- Drives the hollow input shaft of a robot shoulder's reducer from a belt, at half the motor's speed.
- Datum: the shaft's lower end face, on its axis; z up.
- Shaft: 45 mm outside, 36 bore, with six M3 threads in its end at radius 20.25. The reducer's case begins at z = 13.
- A cable sleeve, 32 mm outside, passes down the middle and turns slowly with the arm. It mustn't be touched.
- Belt: 5GT, 12 mm wide, from z = -9 to 3. The motor's pulley has 20 teeth and only a lower flange. Its axis is 60.5 mm away and its flange's radius is 18.
- A fixed plate lies at z = -18.
- The reducer is 50:1, and its output gives up to 216 N m and 330 degrees/s.
- Made 40 times a year.

The belt runs partly beside the shaft and partly below it, so the pulley has to reach over the shaft's end. It hangs there: a 45 mm bore takes 6.5 mm of the shaft, and a 4 mm web bears on the end face.

The ratio asks for 40 teeth. The reducer passes on about 70% of its input, so peak torque is 216 / 50 / 0.7 = 6.2 N m, and each of six M3 screws sees 6.2 / 0.02025 / 6 = 51 N; friction under their heads is enough. The heads lie in a recess, open downward.

The web's bore is 33.5 mm. That clears the sleeve by 0.75 mm all round and leaves 1.9 mm beside the 3.2 mm screw holes.

The motor's pulley guides the belt only from below, so this one has both flanges. The upper is turned in one piece, 68 mm across. The lower is a bought ring, bonded on a 58 mm spigot, so that the grooves can be milled from the open side. Aluminium 6061-T6, turned from a slug, keeps the inertia low at 2,750 rpm.

The part in build123d (millimetres):

```python
"""Shoulder pulley, drawn upside down: z = 0 is the upper flange's outer face, 6.5 above the shaft's end, and z runs downward."""

import math
from functools import cache
from build123d import *

def ring(radius, count, start=0, centre=(0, 0)):
    """Points evenly spaced on a circle."""
    return polar(radius, [start + 360 * k / count for k in range(count)], centre)


def polar(radius, angles, centre=(0, 0)):
    return [(centre[0] + radius * math.cos(math.radians(a)), centre[1] + radius * math.sin(math.radians(a))) for a in angles]


LEAD_IN, EDGE = 0.5, 0.3
STROKE = 400
BASE_T = 20
FLOOR_Z = 2 * BASE_T
COLUMN_H = 557
OVERTRAVEL = 9
CARRIAGE_Z, CARRIAGE_H = FLOOR_Z + OVERTRAVEL, COLUMN_H - STROKE - 2 * OVERTRAVEL
TUBE_L = 421
TUBE_Z = CARRIAGE_Z + CARRIAGE_H
TOOTH_PITCH = 5
PITCH_LINE = 0.57
GROOVE_W = 3.3
GROOVE_DEPTH = 2.2
PULLEY_FLANGE_T, PULLEY_FLANGE_RISE = 2.5, 2.5
LOOSE_FLANGE_T = 1.5
WIDE_TEETH = 14
SIZE_32 = dict(case=(142, 30), output=(110, 18), shaft=(45, 13), bore=36, fix=(66, 5, 12), out=(50, 5, 16), hub=(20.25, 3, 6))
HOUSING_Z = TUBE_Z + TUBE_L
SHOULDER_UNIT_Z = HOUSING_Z - SIZE_32["case"][1]
SHOULDER_TEETH = (40, 20)
SHOULDER_BELT_Z = 556


def above(z, points, frame=Pos()):
    """Places on a face that looks up."""
    return [frame * Pos(x, y, z) for x, y in points]


def half_section(points, lead_in=0):
    """The outline (radius, height), listed anticlockwise, on the XZ plane, with its outside corners chamfered."""
    corners = []
    for a, b, c in zip([points[-1], *points], points, [*points[1:], points[0]]):
        into, out = Vector(b) - Vector(a), Vector(c) - Vector(b)
        size = min(lead_in, into.length / 3, out.length / 3)
        if size and b[0] and into.normalized().cross(out.normalized()).Z > 0.99:
            corners += [Vector(b) - into.normalized() * size, Vector(b) + out.normalized() * size]
        else:
            corners.append(Vector(b))
    return Plane.XZ * Face(Wire.make_polygon(corners))


def turned(points, lead_in=LEAD_IN, mode=Mode.ADD):
    revolve(half_section(points, lead_in), Axis.Z, mode=mode)


def holes(places, *steps):
    """Cuts a hole at each place; steps are its (diameter, depth) corners from the mouth down."""
    wall = [(d / 2, -depth) for d, depth in steps]
    outline = [(0, 0), *wall] + ([(0, wall[-1][1])] if wall[-1][0] else [])
    with Locations(*places):
        add(Solid.revolve(half_section(outline), 360, Axis.Z), mode=Mode.SUBTRACT)


def drilled(places, d, depth):
    holes(places, (d, 0), (d, depth))


def cut_from(z, outline, height):
    extrude(Pos(0, 0, z) * outline, height, dir=(0, 0, 1), mode=Mode.SUBTRACT)


def screw_circle(unit, which):
    radius, _, count = unit[which]
    return ring(radius, count, 180 / count)


def tip_radius(teeth):
    return round(teeth * TOOTH_PITCH / (2 * math.pi) - PITCH_LINE, 2)


def flange_radius(teeth):
    return round(tip_radius(teeth) + PULLEY_FLANGE_RISE)


def cut_teeth(teeth, z, width):
    with BuildSketch() as grooves:
        with PolarLocations(tip_radius(teeth) - GROOVE_DEPTH + GROOVE_W / 2 + 0.75, teeth):
            SlotCenterToCenter(1.5, GROOVE_W)
    cut_from(z, grooves.sketch, width)


def spigot_radius(teeth):
    """The largest half millimetre inside the grooves."""
    return math.floor(2 * (tip_radius(teeth) - GROOVE_DEPTH)) / 2


def toothed_rim(teeth, width, z=0, spigot=0):
    """The outside of a pulley's half section from z up: flange, teeth, and a spigot of that height for a second flange."""
    low, high = z + PULLEY_FLANGE_T, z + PULLEY_FLANGE_T + width
    rim = [(flange_radius(teeth), z), (flange_radius(teeth), low), (tip_radius(teeth), low), (tip_radius(teeth), high)]
    return rim + [(spigot_radius(teeth), high), (spigot_radius(teeth), high + spigot)] * bool(spigot)


WIDE_TOP = PULLEY_FLANGE_T + WIDE_TEETH
PULLEY_WEB, HUB_HOLE_D, WEB_OVERHANG = 4, 3.2, 1.25  # the web reaches past the shaft's bore, to leave its screw holes a wall
SHOULDER_PULLEY_Z = SHOULDER_BELT_Z + WIDE_TOP
SHOULDER_SEAT = SHOULDER_PULLEY_Z - SHOULDER_UNIT_Z + SIZE_32["shaft"][1]


def hanging_pulley_section(unit, teeth, width, seat):
    """The shaft enters on the flange's side, the screws' heads lie in a recess on the other."""
    shaft, bore, recess, top = unit["shaft"][0] / 2, unit["bore"] / 2 - WEB_OVERHANG, unit["hub"][0] + 3.5, PULLEY_FLANGE_T + width + LOOSE_FLANGE_T
    return [(shaft, 0), *toothed_rim(teeth, width, 0, LOOSE_FLANGE_T), (recess, top), (recess, seat + PULLEY_WEB), (bore, seat + PULLEY_WEB), (bore, seat), (shaft, seat)]


SHOULDER_PULLEY = hanging_pulley_section(SIZE_32, SHOULDER_TEETH[0], WIDE_TEETH, SHOULDER_SEAT)


def input_pulley(section, unit, teeth, width, web_top):
    with BuildPart() as part:
        turned(section, EDGE)
        cut_teeth(teeth, PULLEY_FLANGE_T, width)
        drilled(above(web_top, screw_circle(unit, "hub")), HUB_HOLE_D, PULLEY_WEB)
    return part.part


@cache
def make_shoulder_pulley():
    return input_pulley(SHOULDER_PULLEY, SIZE_32, SHOULDER_TEETH[0], WIDE_TEETH, SHOULDER_SEAT + PULLEY_WEB)


result = make_shoulder_pulley()
```
